At the right rear corner of a quadcopter's frame plate, something must hold the guard plate up at its height. Measure from the centre of the 2.2 mm hole in the frame plate's top face. The plate is 2 mm thick and its rear edge lies 2.3 mm aft, with a half-round notch of 1.7 mm diameter in that edge, 2.1 mm inboard. The guard's underside is 7.3 mm above the hole and falls outward at 30 degrees; an upright M2 screw comes down through it. Under the frame plate a circuit board ends 3.4 mm inboard of the hole, and propeller blades sweep 10 mm below the top face. A hard landing presses the guard down here with about 55 N. Make 800 a year for dry use.

The guard screw has to end in a thread, and the 2 mm plate is too thin to hold one well. I therefore let the support reach round the plate's edge and bring its own nut.

It is a block of 7.2 x 6.2 mm with its top cut to the guard's slope. The seat is about 40 mm², so 55 N presses with under 2 MPa. A jaw 2.2 mm high slides over the plate's edge, and a 1.5 mm round key enters the notch, so the block cannot shift sideways or turn while the screw goes in.

The lip under the plate is 2.4 mm thick and has a hexagonal pocket, 4.1 mm across flats and 1.6 mm deep, for an M2 nut. Once the jaw is on, the plate shuts the nut in, and the nut pulls on the plate and not on the plastic. The pocket takes the nut's full height: if it were only 1.4 mm deep, a full 1.6 mm nut would stand 0.2 mm proud and leave 2.0 mm for the 2 mm plate, so the jaw would have no play and could jam. Under the nut the lip keeps a 0.8 mm floor. The lip stops 0.3 mm short of the circuit board. Jaw, key and closed pocket suit powder printing in PA12.

The model, in build123d:

```python
"""Rear support right.

x = 0 is the centre of the screw hole and z = 0 the frame plate's top face, but y = 0 is the quadcopter's centre line, 15.4 inboard of the hole.
x points aft, y outboard and z up. The ridge is the line over y = 0 where the slopes of the left and right guards would meet.
"""

from build123d import *

PLATE_T = 2
PLATE_Z = 21
DECK_Z = PLATE_Z + PLATE_T
TAIL_X = 51
M2_CLEAR = 2.2
REAR_SCREW = (48.7, 15.4)
TAIL_NOTCH_Y, TAIL_NOTCH_D = 13.3, 1.7
GUARD_T = 2
SLOPE = 30
RIDGE_Z = 41.5
REAR_SUPPORT_X, REAR_SUPPORT_Y, REAR_LIP = (45.3, 52.5), (12.3, 18.5), 2.4
PLAY = 0.2  # round what slides into a printed fitting
NUT_H, NUT_FLATS = 1.6, 4


def guard_place(side):
    """The top face of the guard on that side of y, with the origin on the ridge."""
    return Location((0, 0, RIDGE_Z), (-side * SLOPE, 0, 0))


def guard_sole(side):
    """The same on its underside."""
    return guard_place(side) * Pos(0, 0, -GUARD_T)


def roof(side):
    """The underside of a guard, in the coordinates of a fitting that stands on the deck."""
    return Plane(Pos(0, 0, -DECK_Z) * guard_sole(side))


side = 1

(x0, x1), (y0, y1) = REAR_SUPPORT_X, REAR_SUPPORT_Y
with BuildPart() as support:
    with BuildSketch(Plane.XY.offset(-PLATE_T - PLAY - REAR_LIP)):
        with Locations(((x0 + x1) / 2 - REAR_SCREW[0], side * (y0 + y1) / 2)):
            RectangleRounded(x1 - x0, y1 - y0, 0.5)
    extrude(amount=15)
    split(bisect_by=roof(side), keep=Keep.BOTTOM)
    # The jaw that takes the plate's corner, and the key for its notch
    with Locations((TAIL_X + PLAY - REAR_SCREW[0], side * REAR_SCREW[1])):
        Box(10, 10, PLATE_T + PLAY, align=(Align.MAX, Align.CENTER, Align.MAX), mode=Mode.SUBTRACT)
    with Locations((TAIL_X - REAR_SCREW[0], side * TAIL_NOTCH_Y)):
        Cylinder((TAIL_NOTCH_D - PLAY) / 2, PLATE_T + PLAY, align=(Align.CENTER, Align.CENTER, Align.MAX))
    with Locations((0, side * REAR_SCREW[1])):
        Hole(M2_CLEAR / 2)
    # The nut lies captive in the lip, shut in by the plate on which it bears; it sinks in fully, to leave the jaw its play
    with BuildSketch(Plane.XY.offset(-PLATE_T)):
        with Locations((0, side * REAR_SCREW[1])):
            RegularPolygon((NUT_FLATS + PLAY / 2) / 2, 6, major_radius=False)
    extrude(amount=-PLAY - NUT_H, mode=Mode.SUBTRACT)

result = support.part
```
